The visible front half of a tilting camera ball on a shop robot, within reach of curious hands. 1,000 a year.

Datum: centre of the ball; x is the tilt axis, the camera looks toward -y.
1. It turns inside a round shell of 38 mm inner radius, between arms whose inner faces are at x ±26.8, with felt washers against the ball.
2. Pivots: 10 mm across, on the x axis. The ball parts at y 0, through the pivots.
3. Rear half: two 2.2 mm self-tapping screws from behind, at z ±29.
4. Camera: 32 mm board, put in from behind. Its front is at y -14.1, with four 2.2 mm self-tapping screws at x ±14, z ±14. The lens is 14 mm across and ends at y -33.3.
5. Glass: 26 mm across, 1 mm thick, glued in from outside; clear opening 15 mm. It must pass under the shell's edge as the ball tilts.
6. The ball weighs about 100 g in all. It must look glossy and bear knocks.

The glass sets the radius. At 37.4 mm the sphere clears the shell by 0.6 mm, and a 26 mm disc in a seat at y -33.9 ends at y -34.9, just below the surface at its rim. Nothing can catch when the ball tilts.

Gloss and knocks together point to polycarbonate from a polished cavity. The wall is 1.8 mm. Behind the glass it becomes a flat floor, 1.5 mm thick, with the 15 mm aperture, into which the lens reaches by 0.9 mm.

Flat cheeks at x ±25.5 leave 1.3 mm for each felt washer. They lean in slightly toward the front, as draft, and are rounded at R2 inside, so that a poke doesn't start a crack there.

Slim bosses, 4 to 4.6 mm thick, rise from the front wall to the camera's board and to the seam. Their pilot holes are about 1.8 mm, for screws that cut their own thread. The pivots' holes, 10.2 mm, are half in this part.

For the screws, holes 9 mm deep would do, but then each boss would meet the 1.8 mm wall as a solid root about 4.4 mm thick, and six sink marks would show outside. So the holes run on as cores to the wall's inner face, about 15.5 mm deep in the camera's four bosses and 20.6 mm in the two at the seam. Their ends follow the sphere, which keeps the wall in front of them at 1.8 mm, and each root is only a ring, 1.3 to 1.4 mm thick.

The two at the seam meet the wall at a slant, and on one side ring and fillet still make it about 3 mm thick. A faint mark may remain there, so the moulder sets holding pressure and time by that spot. The pins for these two holes are slender, 22 mm long and less than 2 mm thick, and are made as inserts that can be changed.

The part in CadQuery (millimetres):

```python
"""Ball front."""

import cadquery as cq

mast_r = 40
ball_r = 37.4
glass_d = 26
boss_fillet = 0.5
camera_pitch = 28
camera_back = 4.6
ball_wall, ball_half_w, ball_fillet, ball_screw_zs = 1.8, 25.5, 2, (-29, 29)
trunnion_d = 10
carrier_y = -8.5
tilt_bracket_t = 1
camera_y = carrier_y - tilt_bracket_t
glass_y, glass_floor = -33.9, 1.5
aperture_d = 15


def ball_half(way, inset=0.0):
    """Half a ball with flat cheeks, on that side of its seam; with an inset it is the room inside, rounded where it meets the cheeks."""
    w = ball_half_w - inset
    cheeks = (
        cq.Workplane("XY")
        .polyline([(-w, 0), (w, 0), (w - 0.4, way * mast_r), (0.4 - w, way * mast_r)])
        .close()
        .extrude(mast_r, both=True)
    )
    half = (
        cq.Workplane("XY")
        .sphere(ball_r - inset)
        .rotate((0, 0, 0), (0, 1, 0), 90)
        .intersect(cheeks)
    )
    if inset:
        half = (
            half.edges()
            .filter(lambda e: abs(e.Center().x) > w - 1 and abs(e.Center().y) > 1)
            .fillet(ball_fillet)
        )
    return half


def screw_cones(r1, r2):
    """A cone towards the front at each camera screw and each ball screw."""
    cone = cq.Solid.makeCone(r1, r2, 26)
    camera = (
        cq.Workplane("XZ", origin=(0, camera_y - camera_back, 0))
        .rarray(camera_pitch, camera_pitch, 2, 2)
        .eachpoint(lambda loc: cone.moved(loc), True)
    )
    ball = (
        cq.Workplane("XZ")
        .pushPoints([(0, z) for z in ball_screw_zs])
        .eachpoint(lambda loc: cone.moved(loc), True)
    )
    return camera.add(ball).combine()


def ball_front_room():
    floor = cq.Workplane("XZ", origin=(0, glass_y + glass_floor, 0)).circle(20).extrude(5)
    return (
        ball_half(-1, ball_wall)
        .cut(floor)
        .cut(screw_cones(2, 2.3))
        # where the bosses meet the ball's wall
        .edges()
        .filter(lambda e: e.geomType() == "BSPLINE" and abs(e.Center().x) < 18)
        .fillet(boss_fillet)
    )


def pilot_holes():
    """They run on as cores to the wall's inner face, so that no boss has a solid root, which would leave a sink mark outside."""
    return screw_cones(0.93, 0.8).intersect(cq.Workplane("XY").sphere(ball_r - ball_wall))


glass = cq.Workplane("XZ", origin=(0, glass_y, 0)).circle(glass_d / 2 + 0.1).extrude(5)
aperture = cq.Workplane("XZ", origin=(0, glass_y, 0)).circle(aperture_d / 2).extrude(3, both=True)
trunnion = cq.Workplane("YZ").circle(trunnion_d / 2 + 0.1).extrude(mast_r, both=True)

result = (
    ball_half(-1)
    .cut(ball_front_room())
    .cut(glass)
    .cut(aperture)
    .cut(pilot_holes())
    .cut(trunnion)
)
```
